- Half of a cover round a timing belt on the inner face of a film slitter's side frame. The same part, turned by 180°, makes the other half; they meet on the line through both shafts.
- One half must come off alone for a belt change, with the shafts in place.
- Datum: the frame's face, midway between the shafts. The shafts stand 619.9 apart and are 45 and 38 thick where they leave the cover.
- Pulleys: up to 108.5 across their flanges; hubs reach 58 from the frame. Round each shaft the frame has a recess 120 across.
- Threads in the frame: M6, 250 to either side of the datum along the belt, 76 to either side of the shafts' line.
- The motor's face lies 83 from the frame. To lay the belt on, the motor and its 38 shaft are lifted by up to 15 toward the other shaft.
- In front of the half that comes off, a bar 40 thick runs out from the frame, parallel to the shafts: 366 from the datum along the belt, beyond the 45 shaft, and 102 from the shafts' line.
- Behind the other half, two shafts 40 thick stand 106 and 109 from that line, so this half stays on.
- The belt drives film at 350 m/min. No opening may be wider than 6.
- 60 a year.

At 60 a year the cover is laser cut and folded from 2 mm DC01, then powder coated. Each half is an open-sided pan, so it slides off sideways past both shafts.

The pan is 63 deep. Its inside lies 61 from the frame, 3 beyond the pulley hubs, and its outside stays 20 short of the motor. The wall stands 61 from the shafts' line. That leaves 59 − 54.2 = 4.8 mm beside the larger pulley's flange and just covers the recess of 60 radius.

Half-round notches of 50 diameter leave 2.5 round the 45 shaft and 6 round the 38 one. Both ends have this notch, so that one part can serve as either half; at one end it runs on as a slot.

The foot is 24 wide at its two 6.6 holes, which lie 15 from the wall so that a key gets past it. Between them it narrows to 12, and it stops 30 beyond each hole.

Where the bar stands, it stops the front half after 102 − 20 − 61 = 21 mm, and this half must slide 54 to clear the larger pulley's flange. The designer of the side frames, which hold the bar, is therefore asked to set it 30 further from the datum along the belt, at 396. The half ends 371 from the datum, so it then passes with 396 − 20 − 371 = 5 to spare. Without this move the belt can't be changed with one half off. The arm that carries the film's edge sensor on the bar becomes 30 longer, so that the sensor stays in its place.

In the half that stays, a plain notch would leave the 38 shaft only 6 of the 15 by which it is lifted. There the notch runs on 15 toward the other shaft, and a plate on the pan's front closes this slot to 6 round the shaft while the belt runs. The plate is cut from the same sheet, 115 x 35, with a quarter-round of 25 radius out of the corner at the shaft.

Two hexagon screws M6x10 hold the plate, 70 and 100 from the shaft, in nuts welded inside the pan, clear of the pulleys' flanges. The plate's holes are 15 longer than wide: for a belt change the screws are only loosened, and the plate slides 15 toward the datum. The screw heads reach 63 + 2 + 4 = 69 from the frame, 14 short of the motor; with the front half off, an open spanner gets at them from the side.

The front half has the same slot and plate. Turned by 180°, it has them at the 45 shaft, where the plate leaves 25 − 22.5 = 2.5, so one part still serves as either half.

The model, in CadQuery:

```python
"""Belt guard. One of two halves that close round both shafts; the front one comes off for the belt. Origin: on the side frame, midway between the shafts; x runs along the belt."""

import math
import cadquery as cq

LEFT, RIGHT = SIDES = (-1, 1)
CLEAR = {4: 4.5, 5: 5.5, 6: 6.6, 8: 9, 10: 11, 12: 13.5, 16: 17.5, 20: 22}  # ISO 273
SHEET = 2
JOURNAL_STEPS = ((45, 90), (40, 208), (35, 264))
BELT_PITCH = 8
MAIN_BELT = (40, 30, 190)  # teeth: first pulley, second pulley, belt
BELT_GUARD, BELT_GUARD_FOOT, BELT_GUARD_SCREWS = (61, 63), (24, 12), [(-250, -76), (250, -76)]  # a half's width and depth; its foot at and between the screws
MOTOR_LIFT = 15  # toward the other shaft, to lay the belt on
SLOT_PLATE_SCREWS = [(70, -17), (100, -17)]  # from the slot's shaft; M6 nuts are welded inside


def belt_centres(belt):
    """The centre distance of a taut belt: its motor is moved away until it is."""
    r1, r2 = (n * BELT_PITCH / (2 * math.pi) for n in belt[:2])
    moved = r1
    for _ in range(100):
        runs = 2 * math.sqrt(moved**2 - (r1 - r2) ** 2)
        wraps = math.pi * (r1 + r2) + 2 * (r1 - r2) * math.asin((r1 - r2) / moved)
        moved += (belt[2] * BELT_PITCH - runs - wraps) / 2
    return moved


MAIN_CENTRES = belt_centres(MAIN_BELT)

(half, deep), (foot, waist), t = BELT_GUARD, BELT_GUARD_FOOT, SHEET
end, ears = MAIN_CENTRES / 2 + half, [BELT_GUARD_SCREWS[1][0] + x for x in (-30, 30)]

# Foot, long wall and front; inner bend radius t
guard = (
    cq.Workplane("YZ")
    .moveTo(-half - foot, t)
    .lineTo(-half - t, t)
    .tangentArcPoint((t, t))
    .lineTo(-half, deep - 2 * t)
    .tangentArcPoint((2 * t, 2 * t))
    .lineTo(0, deep)
    .lineTo(0, deep - t)
    .lineTo(-half + 2 * t, deep - t)
    .tangentArcPoint((-t, -t))
    .lineTo(-half + t, 2 * t)
    .tangentArcPoint((-2 * t, -2 * t))
    .lineTo(-half - foot, 0)
    .close()
    .extrude(end - 2 * t, both=True)
)

# End walls, bent from the same front
end_walls = (
    cq.Workplane("XZ")
    .moveTo(-end, 0)
    .lineTo(-end, deep - 2 * t)
    .tangentArcPoint((2 * t, 2 * t))
    .lineTo(end - 2 * t, deep)
    .tangentArcPoint((2 * t, -2 * t))
    .lineTo(end, 0)
    .lineTo(end - t, 0)
    .lineTo(end - t, deep - 2 * t)
    .tangentArcPoint((-t, t))
    .lineTo(-end + 2 * t, deep - t)
    .tangentArcPoint((-t, -t))
    .lineTo(-end + t, 0)
    .close()
    .extrude(half - 2 * t)
)
guard = guard.union(end_walls)

# The foot is narrower between the screws and ends beyond them
between = (
    cq.Workplane("XY")
    .center(0, -half - (foot + waist) / 2)
    .rect(2 * ears[0], foot - waist)
    .extrude(t)
)
beyond = (
    cq.Workplane("XY")
    .pushPoints([(way * (ears[1] + end) / 2, -half - (foot - t) / 2) for way in SIDES])
    .rect(end - ears[1], foot + t)
    .extrude(2 * t)
)
guard = guard.cut(between).cut(beyond)

# Screw holes and shaft openings
screws = cq.Workplane("XY").pushPoints(BELT_GUARD_SCREWS).circle(CLEAR[6] / 2).extrude(t)
shafts = (
    cq.Workplane("XY")
    .workplane(offset=deep - t)
    .pushPoints([(MAIN_CENTRES / 2, 0)])
    .circle((JOURNAL_STEPS[0][0] + 5) / 2)
    .extrude(t)
)

# In the half that stays, the motor's shaft is lifted along this slot; a sliding plate closes it while the belt runs
slot = (
    cq.Workplane("XY")
    .workplane(offset=deep - t)
    .pushPoints([((MOTOR_LIFT - MAIN_CENTRES) / 2, 0)])
    .slot2D(MOTOR_LIFT + JOURNAL_STEPS[0][0] + 5, JOURNAL_STEPS[0][0] + 5)
    .extrude(t)
)
plate_screws = (
    cq.Workplane("XY")
    .workplane(offset=deep - t)
    .pushPoints([(x - MAIN_CENTRES / 2, y) for x, y in SLOT_PLATE_SCREWS])
    .circle(CLEAR[6] / 2)
    .extrude(t)
)
guard = guard.cut(screws).cut(shafts).cut(slot).cut(plate_screws)

result = guard
```
